- Holds a drone's flight controller to the underside of a flat plate, and keeps motor ripple from its motion sensors.
- Controller: 39 x 39 x 12 mm, 15 g, flat top, hung centrally below the pad. Its cable sockets are in the front and rear faces.
- Plate: smooth laminate, its underside taken as z = 0.
- Other plugs stand up to z = -30 underneath; pad, controller and some wiring share that height.
- Vibration: ripple from about 3.5 kHz upward is to be kept out. The once-per-turn shake, 83 to 142 Hz, is filtered in software. The two-bladed propellers also shake the plate twice per turn, at 166 to 284 Hz.
- Hard landing: 3 g.
- Fitted by students, by hand, without tools.
- Needed: 1,000 a year.

A soft layer that also sticks does both jobs, so the pad is self-adhesive foam, die cut from sheet.

It measures 30 x 30 x 3 mm. Taking 0.1 MPa for the foam's stiffness, it gives 0.1 x 900 / 3 = 30 N/mm. With the 15 g controller that is a natural frequency near 225 Hz up and down. Sideways the foam shears, at about 0.4 of that stiffness, which gives some 140 Hz. Both are far below the 3.5 kHz ripple. The pad doesn't isolate the once-per-turn shake. At 142 Hz it enlarges it about 1.7 times up and down, and several times sideways, where only the foam's damping limits it; that is left to the software, as the brief allows. The twice-per-turn shake takes in the 225 Hz and is enlarged as well, so the software's filter must be set to cover 166 to 284 Hz too.

At 3 g the controller pulls with 0.44 N over about 900 mm², or 0.5 kPa, which is little for an adhesive. The pad is 4.5 mm smaller than the controller on every side, so it stays hidden if it is stuck on slightly askew. Its corners have a 2 mm radius, since sharp ones peel first. Pad and controller together take 15 of the 30 mm, and the rest is free for wiring.

CAD program (build123d, mm):

```python
"""Damping pad; z = 0 is its lower face, on the controller, and its upper face meets the plate (the brief's z = 0)."""

from build123d import *

PILOT_PAD = (30, 30, 3)
PAD_R = 2
size = PILOT_PAD

with BuildPart() as sheet:
    with BuildSketch():
        RectangleRounded(size[0], size[1], PAD_R)
    extrude(amount=size[2])

result = sheet.part
```
